Along each side wall of a towing vehicle's body, something has to carry the deck's edge and hold up a removable drive unit. Two per vehicle, 600 a year. y runs rearwards from the vehicle's nose.

- The deck, 3 mm sheet, lies flat on top, from the end of its front bend at y 298 to the rear wall at y 1277. M4 screws hold it down at y 460, 860 and 1260.
- The drive unit's top plate comes up against the underside. M5 countersunk screws go down into its threads at y 305, 360 and 415.
- Both rows of screws lie 10 mm from the wall's inner face.
- A battery tray lifts out past it, 31 mm from the wall.
- Per side, the unit presses up with 290 N, pushes lengthways with 370 N and tips fore and aft with about 100 N m.

A strip with two flat faces and no bends is flat bar, so this is 20 × 5 S235, sawn to 979 mm, bevelled and welded to the wall. At 20 wide, the screws at 10 mm from the wall sit in its middle and the tray passes with 11 to spare.

The thickness comes from the countersunk heads. An M5 head is 11.2 across and sinks 2.85 deep, since the deck must lie flat over it. In 5 mm that leaves 2.15 under the head; in 3 mm it would leave almost nothing. The M4 deck screws get 5 mm of thread.

Both ledges are clamped on one flat setting plate while they are welded, so the drive unit's plate meets them in one plane. Holes are drilled and tapped afterwards.

A square-edged bar would have no room for its weld. The deck reaches to 1 mm from the wall, so a 3 mm fillet on top would hold it up by 2 mm; underneath, the drive unit's plate comes to 3 mm from the wall and leaves such a fillet nothing to spare. So the bar has a 3 mm × 45° bevel along its upper edge at the wall, with the weld laid in it and kept below the top face. The other upper edge has the same bevel, so that one part fits both walls, and the bar, still undrilled, can go in with either edge to the wall. Between the bevels 14 mm stay flat, which leaves 1.4 on each side of an M5 head.

The model, in CadQuery:

```python
"""Deck ledge. y = 0 is its front end, at y 298 in the vehicle; x = 0 is its middle and z = 0 its underside."""

import cadquery as cq

T3 = 3
T5 = 5
CLEAR = {3: 3.4, 4: 4.5, 5: 5.5, 6: 6.6, 8: 9, 10: 11}  # ISO 273 clearance holes
SINK = 2.24  # ISO 10642 head over thread
LENGTH = 1280
STEP_Y = 292
REAR_Y = LENGTH - T3
LEDGE_W, LEDGE_Y, LEDGE_SCREW_Y = 20, STEP_Y + 2 * T3, (460, 860, 1260)
LEDGE_LENGTH = REAR_Y - LEDGE_Y
LEDGE_BEVEL = 3  # the weld to the wall lies in it, below the top face; on both edges, so that one part fits both walls
SWIVEL_Y = 360
BEAM_SCREW_Y = (-55, 0, 55)

ledge = (
    cq.Workplane("XY")
    .box(LEDGE_W, LEDGE_LENGTH, T5, centered=(True, False, False))
    .edges("|Y and >Z")
    .chamfer(LEDGE_BEVEL)
    .faces(">Z")
    .workplane(origin=(0, 0, T5))
    .pushPoints([(0, y - LEDGE_Y) for y in LEDGE_SCREW_Y])
    .hole(4)
    .faces(">Z")
    .workplane(origin=(0, 0, T5))
    .pushPoints([(0, SWIVEL_Y + y - LEDGE_Y) for y in BEAM_SCREW_Y])
    .cskHole(CLEAR[5], SINK * 5, 90)
)

result = ledge
```
